Two bearing stacks in a wrist housing are held in by this part, which lies between the housing's rear face and a gear case. Origin: first shaft's axis, on that face; mm.

- Second shaft at (0, −39).
- Round each shaft a sleeve, 35 outside and 28 inside, stands 0.04 proud and must be pressed flush. Inside it a 28 mm bearing must not slide out.
- A gear hub, Ø15, passes on each shaft. The gears, Ø30, turn from 7 mm off the face.
- Own screws, M4: (−12, −19.5), (12, −19.5), (12, 18.5), (−3, −61). For their heads the gear case has rooms, Ø9 and 3 mm deep.
- The gear case covers x −18 to 57, y −77 to 25, and must lie parallel. Through this part go its M4 at (52, 19), (34, 20.5), M5 at (50, −53), (37, −70) and 4 mm pins at (43, 20), (50, −70).
- Thrust up to 4.2 kN per shaft. 2,000 a year.

One plate does for both shafts. It follows the gear case's outline, so the case rests on an even layer and stays parallel to the housing. Two separate rings would leave it standing on islands. The plate's own screws have button heads: with a 0.5 mm lock washer they stand 2.7 mm high and go into the case's rooms. A cap head, 4 mm high, would hold the case off.

Each shaft gets a 25 mm hole. That covers the whole end of the sleeve, overlaps the 28 mm bearing by 1.5 mm all round, and leaves 5 mm round the hub.

The plate is 3 mm steel, which leaves 4 mm to the turning gears. Three of its own screws stand within 23 mm of each shaft. Two are shared, and with both thrusts at once the harder loaded one carries about 3 kN. The gear case, once on, backs the plate up.

The pins pass through 4.5 mm clearance holes: they locate the case in the housing, and the plate must not fight them.

With nothing but an outline and round holes, it is laser cut from DC01 sheet, then blackened. No machining follows.

CAD program (CadQuery, mm):

```python
"""Pinion retainer. Here the first shaft is at (-94, 26); z = 3 lies on the housing's face, z = 0 on the gear case."""

import cadquery as cq

CLEARANCE = {3: 3.4, 4: 4.5, 5: 5.5, 6: 6.6, 8: 9, 10: 11, 12: 13.5, 16: 18}

FOREARM_END = 650
GEAR_CASE = [(-112, -29, 10), (-90, -51, 8), (-37, -51, 5), (-37, 51, 5), (-92, 51, 8), (-112, 35, 10)]
J5_PINION_AT, J6_PINION_AT = (-94, 26), (-94, -13)
RETAINER_SPOTS = [(-106, 6.5), (-82, 6.5), (-82, 44.5), (-97, -35)]
GEAR_CASE_SPOTS, BRACKET_FOOT_SPOTS, GEAR_CASE_DOWELS = [(-42, 45), (-60, 46.5)], [(-44, -27), (-57, -44)], [(-51, 46), (-44, -44)]
CASE_FRONT = FOREARM_END - 3

thickness = FOREARM_END - CASE_FRONT
holes = [
    (25, [J5_PINION_AT, J6_PINION_AT]),
    (CLEARANCE[5], BRACKET_FOOT_SPOTS),
    (CLEARANCE[4], RETAINER_SPOTS + GEAR_CASE_SPOTS + GEAR_CASE_DOWELS),
]

sheet = cq.Workplane("XY").polyline([(u, v) for u, v, _ in GEAR_CASE]).close().extrude(thickness)
for u, v, radius in GEAR_CASE:
    sheet = sheet.edges("|Z").edges(cq.NearestToPointSelector((u, v, thickness / 2))).fillet(radius)

for diameter, spots in holes:
    sheet = sheet.faces(">Z").workplane(origin=(0, 0, thickness)).pushPoints(spots).hole(diameter)

result = sheet
```
